The chest cover of a show robot is split into a front and a back shell. This bracket holds both at the lower left end of their seam, under an aluminium deck.

Datum: the deck's underside, the robot's middle plane and the seam plane.

- Deck: 9.5 mm thick, with M4 threads on the seam plane, 102 and 116 mm out from the middle.
- Shells: 3 mm thick, their outer faces about 57 mm below the datum. One 3.5 mm thread-forming screw comes up through each shell, 140 mm out, 10 mm ahead of the seam and 10 mm behind it.
- A belt guard under the deck reaches 91 mm out at the seam plane, and 94 mm out 15 mm behind it.
- A hose guide, 18 mm across, hangs 36 mm behind the seam and 108 mm out.
- The head of an M5 cap screw, 8.5 mm across and 5 mm high, stands under the deck 20 mm behind the seam and 125 mm out.
- It carries shell weight and light knocks, indoors.
- Yearly need: two.

One face must follow two curved shells while the other bolts to a flat deck. Sintered PA12 makes that shape without a tool, and takes thread-forming screws directly.

The bracket is an L. A 5 mm foot lies under the deck from 96 to 132 mm out, which keeps it clear of the belt guard. Two 4.5 mm holes pass its M4 screws. A block 18 mm thick hangs from the foot's outer end and is trimmed to the inside of both shells, so each shell lies on a matching surface.

It is 30 mm long across the seam. Each shell screw then has 5 mm between its centre and the bracket's end, and the bracket clears the M5 screw's head by 0.75 mm and the hose guide by 12 mm. The screw's head therefore leaves no room for a longer foot behind the seam. The 2.8 mm pilot holes run square to the skin, so the screw heads sit flat.

The part in FreeCAD (millimetres):

```python
"""Lower rib left. x = 0 is the seam plane and y = 0 the robot's middle plane; ahead is -x, and left is -y.
z = 0 is the deck's top, so the datum on its underside lies at z = -9.53."""

import math
import FreeCAD as App
import Part
from FreeCAD import Vector

T10 = 9.53
CLEAR = {2.5: 2.9, 3: 3.4, 4: 4.5, 5: 5.5, 6: 6.6, 8: 9, 10: 11}
UP = Vector(0, 0, 1)
DOWN = Vector(0, 0, -1)
RIGHT = Vector(0, 1, 0)
DECK_TOP = 883
SKIN = 3
SKIRT = 16
DRAFT = 3.5
SEAM_SCREW = 10
CHEST_CREASE = 140
CREASE_SOFT = 3.5
CHEST_HALF = 162
FLUTE_Y, FLUTE_SOFT, FLUTE = 150, 7.5, (0, 0, 0, 2.5, 4, 4, 4, 2.5, 0, 0, 0, 0)  # a scoop beside the front's crease; its depth at each point of the outline
CHEST = {"front": ([(1200, 0), (1192, 62), (1169, 114), (1132, 152), (1080, 173), (1012, 178), (942, 172), (884, 159), (840, 143), (822, 110), (814, 58), (810, 0)],
                   [(1172, 0), (1165, 56), (1143, 103), (1110, 139), (1066, 161), (1008, 167), (942, 160), (886, 148), (845, 133), (828, 102), (820, 54), (816, 0)],
                   [(1150, 0), (1143, 50), (1122, 90), (1092, 116), (1053, 134), (1002, 144), (942, 144), (888, 139), (849, 128), (832, 97), (825, 51), (821, 0)]),
         "back": ([(1200, 0), (1191, 56), (1168, 106), (1130, 147), (1080, 172), (1020, 181), (955, 172), (895, 152), (848, 133), (823, 102), (814, 54), (810, 0)],
                  [(1172, 0), (1165, 52), (1145, 96), (1113, 133), (1070, 155), (1016, 162), (955, 153), (897, 135), (853, 118), (829, 90), (820, 48), (816, 0)],
                  [(1150, 0), (1143, 48), (1125, 86), (1098, 116), (1060, 134), (1012, 139), (955, 131), (899, 116), (858, 103), (835, 78), (826.5, 42), (823, 0)])}
CHEST_LOW_SCREW = 140


def tan(degrees):
    return math.tan(math.radians(degrees))


def block(x0, x1, y0, y1, z0, z1):
    return Part.makeBox(x1 - x0, y1 - y0, z1 - z0, Vector(x0, y0, z0))


def bore(point, out, d, depth):
    return Part.makeCylinder(d / 2, depth, point, out * -1)


def spline(points, steps, start, end):
    """A cubic spline through the points at the parameters in steps, with start and end as its end derivatives."""
    t = [steps[0]] * 3 + steps + [steps[-1]] * 3
    rows = [(points[0] + start * ((steps[1] - steps[0]) / 3), 0.0)]
    for i in range(1, len(points) - 1):
        k = i + 3
        a = (t[k + 1] - t[k]) ** 2 / ((t[k + 1] - t[k - 2]) * (t[k + 1] - t[k - 1]))
        c = (t[k] - t[k - 1]) ** 2 / ((t[k + 2] - t[k - 1]) * (t[k + 1] - t[k - 1]))
        known, ratio = rows[-1]
        pivot = 1 - a - c - a * ratio
        rows.append(((points[i] - known * a) * (1 / pivot), c / pivot))
    poles = [points[-1], points[-1] - end * ((steps[-1] - steps[-2]) / 3)]
    for known, ratio in reversed(rows):
        poles.append(known - poles[-1] * ratio)
    poles.append(points[0])
    poles.reverse()
    curve = Part.BSplineCurve()
    curve.buildFromPolesMultsKnots(poles, [4] + [1] * (len(steps) - 2) + [4], steps, False, 3)
    return curve


def dish(grid, way, wall=0.0):
    """One side of a formed shell: the rings of points arch over the seam at x = 0. With a wall it is the room inside,
    which runs on past the seam and is the shape of the forming tool."""
    ways = [Vector(way, 0, -tan(DRAFT)).normalize(), Vector(-way, 0, -tan(DRAFT)).normalize()]
    middle = grid[len(grid) // 2]
    steps = [0.0]
    for a, b in zip(middle, middle[1:]):
        steps.append(steps[-1] + (b - a).Length)
    sections = []
    for k, ring in enumerate(grid):
        stretch = sum((b - a).Length for a, b in zip(ring, ring[1:])) / steps[-1]
        start, end = [w * stretch for w in ways]
        outer = spline(ring, steps, start, end)
        if wall:
            points = []
            for i, p in enumerate(ring):
                along = grid[min(k + 1, len(grid) - 1)][i] - grid[max(k - 1, 0)][i]
                tangent = outer.getD1(steps[i])[1].normalize()
                across = tangent.cross(RIGHT) * -way
                points.append(p + across * (wall * math.hypot(1, along.dot(across) / along.y)))
            feet = [p + w * ((-way * SKIRT - p.x) / w.x) for p, w in zip((points[0], points[-1]), ways)]
            edges = [spline(points, steps, start, end).toShape(),
                     Part.makeLine(points[-1], feet[1]),
                     Part.makeLine(feet[1], feet[0]),
                     Part.makeLine(feet[0], points[0])]
        else:
            edges = [outer.toShape(), Part.makeLine(ring[-1], ring[0])]
        sections.append(Part.Wire(edges))
    return Part.makeLoft(sections, True, False, False, 8)


def surface(solid, inside, out):
    """Where a ray from inside leaves the solid, and the normal there."""
    ray = Part.makeLine(inside, inside + out * 400)
    point = max((v.Point for v in solid.common(ray).Vertexes), key=lambda p: p.dot(out))
    face = min(solid.Faces, key=lambda f: f.distToShape(Part.Vertex(point))[0])
    normal = face.normalAt(*face.Surface.parameter(point))
    return point, normal if normal.dot(out) > 0 else normal * -1


def screw_hole(seat, d, depth):
    """A hole square to a curved skin, from just outside it."""
    point, normal = seat
    return bore(point + normal, normal, d, depth + 1)


WAY = {"front": -1, "back": 1}
PILOT = 2.8  # for 3.5 thread-forming screws


def chest_form(half, wall=0.0):
    middle, crease, edge = CHEST[half]
    rings = []
    for y in range(-180, 181, 6):
        past = CREASE_SOFT * math.log1p(math.exp((abs(y) - CHEST_CREASE) / CREASE_SOFT))
        bulge, flank = (abs(abs(y) - past) / CHEST_CREASE) ** 2.2, past / (CHEST_HALF - CHEST_CREASE)
        points = [[m + (c - m) * bulge + (e - c) * flank for m, c, e in zip(*corner)] for corner in zip(middle, crease, edge)]
        scoop = math.exp(-((abs(y) - FLUTE_Y) / FLUTE_SOFT) ** 2) * (half == "front")
        rings.append([Vector(WAY[half] * (reach - scoop * deep), y, z - DECK_TOP) for (z, reach), deep in zip(points, FLUTE)])
    return dish(rings, WAY[half], wall)


def chest_seat(half):
    """Screw seat beside the seam, under the right side."""
    return surface(chest_form(half), Vector(WAY[half] * SEAM_SCREW, CHEST_LOW_SCREW, 100), DOWN)


def inside_both(rib):
    """Trims a rib to the room inside both halves of a shell."""
    for half in WAY:
        rib = rib.common(chest_form(half, SKIN + 0.02))
    return rib


RIB_HALF = 15
LOWER_RIB_SCREWS = (102, 116)


def make_lower_rib_right():
    """Hangs under the deck and backs the chest's seam"""
    rib = inside_both(block(-RIB_HALF, RIB_HALF, 130, 148, -90, -T10))
    rib = rib.fuse(block(-RIB_HALF, RIB_HALF, 96, 132, -T10 - 5, -T10)).removeSplitter()
    for y in LOWER_RIB_SCREWS:
        rib = rib.cut(bore(Vector(0, y, -T10), UP, CLEAR[4], 5))
    for half in WAY:
        rib = rib.cut(screw_hole(chest_seat(half), PILOT, 16))
    return rib


result = make_lower_rib_right().mirror(Vector(0, 0, 0), RIGHT)
Part.show(result)
```
